A strip of angle sensors on the outside of a table unit needs protection from fingers and tools, while service staff can still see the board and unplug its lead. The board is 168 x 15 mm; from its centre, M3 screws stand at 29 and 80 mm to each side on its long axis, with 3 mm spacers on the board's outer face. A socket at the centre, 22.4 mm long, reaches 3.4 mm to one side of that axis and 2.4 mm to the other, and stands 7 mm high. The room is dry, the only load is a hand's touch, and 150 are needed a year.

A flat plate over the board is enough, since the spacers already hold it clear. Clear acrylic keeps the board in view, and laser cutting needs no tooling.

The plate has the board's own outline, 168 x 15 mm with 3 mm corners, so no edge of the board is left bare in front. It is 3 mm thick. On its spacers its outer face is 6 mm above the board, so the 7 mm socket comes through by 1 mm and the plug can be gripped. The opening for it is 24 x 8 mm, with at least 0.6 mm to spare on every side and 1 mm corners.

Four 3.4 mm holes clear the M3 screws that hold the board as well, so the guard needs no fixings of its own.

The model, in build123d:

```python
"""Encoder guard."""

from build123d import *

CUT = Mode.SUBTRACT
CORNER_R = 1
COVER_T = 3
M3_CLEAR = 3.4
BLOCK_L = 168
BLOCK_T = 38
SPINE = [(24, 24.5), (20, 33), (15, BLOCK_T)]
ENCODER_SCREWS = (-80, -29, 29, 80)
BOARD_R = 3
ENCODER_SIZE = (BLOCK_L, SPINE[-1][0])
GUARD_OPENING = (24, 8)

with BuildPart() as guard:
    with BuildSketch():
        RectangleRounded(*ENCODER_SIZE, BOARD_R)
        RectangleRounded(*GUARD_OPENING, CORNER_R, mode=CUT)
        with Locations(*[(x, 0) for x in ENCODER_SCREWS]):
            Circle(M3_CLEAR / 2, mode=CUT)
    extrude(amount=COVER_T)

result = guard.part
```
